- Front skin of a round floor robot (4.35 kg, 0.3 m/s); feels furniture ahead and at the flanks.
- Datum: body centre, Z up from the belly.
- Continues the rear wall: radius 174 at Z 12.5, 172 at Z 58, deck at Z 73. That wall starts at X −22.5.
- Rests on the shell's rim: radius 161.7, Z 71. The top panel inside has radius 154.
- Moves 4 mm back, 3 mm sideways at the flanks. V slots in the guide strip run on chassis pegs at (130, ±88), so a push on one flank swings the bumper about the far peg and takes the near vane back 156 / 130 = 1.2 mm for each mm at the flank.
- Guide strip below, at Z 16: eight ST2.2 screws at radius 170.3, ±22, ±46, ±70 and ±90°.
- Return spring pushes at radius 171.8, Y ±40 to ±53, Z 16 to 22.
- Light beams at (131.5, ±68), Z 14.75 to 18.75, open outward at 35°; cut within 1.5 mm.
- Window pane: 1.8 mm thick, ±56.5°, Z 25.5 to 54.5.
- Wall sensor: −78.5°, Z 40.5, oval 21 × 28.4.
- 60,000 a year.

Stopping 0.2 J within 4 mm means about 49 N on average, many times a day. PC-ABS takes such knocks, and one moulding can hold skin, bosses and sensor vanes.

The wall is 1.8 mm thick. A lip of radius 176, from Z 16 to 24.5, meets furniture first, level with the return spring, so a push hardly tilts the bumper. The top flange lies on the shell's rim and stays about 1 mm clear of the panel when the bumper is pushed straight back.

Each vane ends 1 mm from its beam, measured along the 35° line. A straight push cuts the beam after 1 / cos 35° = 1.2 mm.

The pane lies flush in a rebate, on a ledge 1.2 mm thick. The sensor's opening flares outward for a wide view.

The bumper wraps past its widest line and ends at X −15.5, which leaves 3 mm to the rear wall after a full straight push. A full push on one flank takes the near end further back: it lies 262 mm across from the far peg, the near peg only 176 mm, so it moves 4 × 262 / 176 = 6 mm and leaves 1 mm. Thicker cheeks inside straighten the wall there, so the mould's inner slide can draw out to the rear.

CAD program (CadQuery, mm):

```python
"""Bumper."""

import math
import cadquery as cq

DRAFT = 0.7
SMALL_PILOT = 1.75
RIM_R = 174
RIM_Z = 12.5
BAND_R, BAND_Z = 172, 58
CROWN_R, DECK_Z, SHOULDER = 170, 73, 5.5
BUMPER_X = -15.5
PANEL_FRONT_R = 154                                          # it leaves the deck's rim bare for the bumper's flange to slide on
LIP_R, LIP_Z, LIP_TOP, LIP_X = 176, 16, 24.5, -10
WINDOW_ANGLE, WINDOW_Z, WINDOW_TOP = 56.5, 25.5, 54.5
EYE_ANGLE = -78.5
EYE_Z = 40.5
EYE_W = 21
EYE_H = 28.4
STRIP_SCREW_R, STRIP_SCREW_ANGLES, STRIP_BOSS_Z = 170.3, (-90, -70, -46, -22, 22, 46, 70, 90), 22
SIDE_FLOAT = 3
GATE_X, GATE_Y, GATE_ANGLE = 131.5, 68, 35                   # beam of a light gate; they toe out to feel the flanks
VANE_T, VANE_B, VANE_GAP = 1.5, 8, 1                         # a vane cuts its beam after 1.2 of the 4 ahead, or 1 of the 3 sideways
LEAF_PAD_R, LEAF_PAD_Y0, LEAF_PAD_Y1 = 171.8, 40, 53         # the leaf's tips slide on two pads inside the bumper's lip


def polar(r, angle):
    return r * math.cos(math.radians(angle)), r * math.sin(math.radians(angle))


def level(z):
    return cq.Workplane("XY", origin=(0, 0, z))


def hanging(z):
    """A workplane at z that extrudes downwards."""
    return cq.Workplane(cq.Plane((0, 0, z), (1, 0, 0), (0, 0, -1)))


def disc(r, z0, z1, draft=0):
    return level(z0).circle(r).extrude(z1 - z0, taper=draft)


def front(x0, z0, z1, draft=DRAFT):
    """All that lies ahead of x0, narrowing upwards by the draft."""
    return level(z0).center((x0 + 200) / 2, 0).rect(200 - x0, 400).extrude(z1 - z0, taper=draft)


def dome(inset=0):
    """Wall, band and deck."""
    foot = RIM_R + (RIM_R - BAND_R) * (RIM_Z + 1) / (BAND_Z - RIM_Z)
    return (
        cq.Workplane("XZ")
        .polyline([
            (0, -1),
            (foot - inset, -1),
            (BAND_R - inset, BAND_Z),
            (CROWN_R - 0.88 * inset, DECK_Z - inset),
            (0, DECK_Z - inset),
        ])
        .close()
        .revolve(360, (0, 0, 0), (0, 1, 0))
        .edges(">Z")
        .fillet(SHOULDER - inset)
    )


EYE_PLANE = cq.Plane((*polar(172.7, EYE_ANGLE), EYE_Z), (*polar(1, EYE_ANGLE + 90), 0), (*polar(1, EYE_ANGLE), 0))
SIDES = (-1, 1)
STRIP_SCREWS = [polar(STRIP_SCREW_R, a) for a in STRIP_SCREW_ANGLES]


def sector(half, inner_r, z0, z1):
    return (
        level(z0)
        .polyline([(0, 0), polar(260, -half), (260, 0), polar(260, half)])
        .close()
        .extrude(z1 - z0)
        .cut(disc(inner_r, z0 - 1, z1 + 1))
    )


def window_opening(grow=0):
    """The front window's outline, as a solid that passes through the wall."""
    opening = sector(WINDOW_ANGLE - 2, 160, WINDOW_Z - grow, WINDOW_TOP + grow)
    for s in SIDES:
        end = (
            cq.Workplane("YZ", origin=(161, 0, 0))
            .center(-s * 7, (WINDOW_Z + WINDOW_TOP) / 2)
            .rect(14 + 2 * grow, WINDOW_TOP - WINDOW_Z + 2 * grow)
            .extrude(185 - 161)
            .edges("|X")
            .fillet(3 + grow)
            .rotate((0, 0, 0), (0, 0, 1), s * WINDOW_ANGLE)
        )
        opening = opening.union(end)
    return opening


def eye_opening():
    oval = cq.Sketch().rect(EYE_W - 1.2, EYE_H - 1.2).vertices().fillet(EYE_W / 2 - 0.5 - 0.6)
    return (
        cq.Workplane(EYE_PLANE)
        .workplane(offset=-2.6)
        .placeSketch(oval)
        .extrude(2.6 + 1.2, taper=-42)
        .intersect(disc(200, LIP_TOP + 0.1, DECK_Z))
    )


def bumper_boss(angle):
    return (
        hanging(STRIP_BOSS_Z)
        .moveTo(RIM_R, -2.6)
        .lineTo(RIM_R, 2.6)
        .lineTo(STRIP_SCREW_R, 2.6)
        .threePointArc((STRIP_SCREW_R - 2.6, 0), (STRIP_SCREW_R, -2.6))
        .close()
        .extrude(STRIP_BOSS_Z - LIP_Z, taper=DRAFT)
        .rotate((0, 0, 0), (0, 0, 1), angle)
    )


def leaf_pads():
    height = STRIP_BOSS_Z - LIP_Z
    return (
        hanging(STRIP_BOSS_Z)
        .pushPoints([(LIP_R / 2, s * (LEAF_PAD_Y0 + LEAF_PAD_Y1) / 2) for s in SIDES])
        .rect(LIP_R, LEAF_PAD_Y1 - LEAF_PAD_Y0)
        .extrude(height, taper=DRAFT)
        .intersect(disc(RIM_R, LIP_Z - 1, STRIP_BOSS_Z + 1))
        .cut(hanging(STRIP_BOSS_Z).circle(LEAF_PAD_R).extrude(height, taper=-DRAFT))
    )


def vane(side):
    """The blade that cuts a light gate's beam."""
    return (
        hanging(LIP_Z + VANE_T)
        .center((VANE_GAP + 30) / 2, 0)
        .rect(30 - VANE_GAP, VANE_B)
        .extrude(VANE_T, taper=DRAFT)
        .rotate((0, 0, 0), (0, 0, 1), side * GATE_ANGLE)
        .translate((GATE_X, side * GATE_Y, 0))
        .intersect(disc(RIM_R, LIP_Z - 1, STRIP_BOSS_Z))
    )


def bumper_cheek():
    """Thickens the wall where the bumper wraps past its widest line, so that a slide can leave it"""
    return (
        cq.Workplane("YZ", origin=(-4, 0, 0))
        .polyline([
            (171, STRIP_BOSS_Z),
            (169.4, BAND_Z),
            (168, 67.6),
            (166.4, 70),
            (163.4, DECK_Z - 1.5),
            (180, DECK_Z - 1.5),
            (180, STRIP_BOSS_Z),
        ])
        .close()
        .extrude(74)
        .rotate((0, 0, 0), (0, 0, 1), -DRAFT)
        .translate((BUMPER_X, 0, 0))
        .intersect(dome(0.9))
    )


def make_bumper():
    lip = disc(LIP_R, LIP_Z, LIP_TOP, DRAFT).intersect(front(LIP_X - 2, LIP_Z, LIP_TOP, 10))
    bumper = dome().union(lip).cut(dome(1.8))

    cheek = bumper_cheek()
    bumper = bumper.union(cheek).union(cheek.mirror("XZ"))

    recess = disc(LIP_R - 2.7, LIP_Z - 1, STRIP_BOSS_Z, DRAFT).intersect(front(LIP_X + 2, LIP_Z - 1, STRIP_BOSS_Z))
    bumper = bumper.cut(recess).intersect(front(BUMPER_X, LIP_Z, 80))

    reach = PANEL_FRONT_R + SIDE_FLOAT + 0.4                 # its flange lies on the deck and clears the panel wherever it floats
    bumper = bumper.cut(
        level(65)
        .moveTo(-30, -reach)
        .lineTo(1.6, -reach)
        .threePointArc((1.6 + reach, 0), (1.6, reach))
        .lineTo(-30, reach)
        .close()
        .extrude(80 - 65)
    )

    # thicker round the window
    frame = dome(1.7).cut(dome(3)).intersect(sector(WINDOW_ANGLE + 1.5, 167.3, WINDOW_Z - 1.8, DECK_Z))
    bumper = (
        bumper.union(frame)
        .cut(window_opening().cut(dome(1.8)))
        .cut(window_opening(-2.4))
        .cut(eye_opening())
    )

    for angle in STRIP_SCREW_ANGLES:
        bumper = bumper.union(bumper_boss(angle))
    bumper = bumper.union(leaf_pads())
    for side in SIDES:
        bumper = bumper.union(vane(side))

    pilots = level(LIP_Z - 1).pushPoints(STRIP_SCREWS).circle(SMALL_PILOT / 2).extrude(STRIP_BOSS_Z - 0.6 - (LIP_Z - 1))
    return bumper.cut(pilots)


result = make_bumper()
```
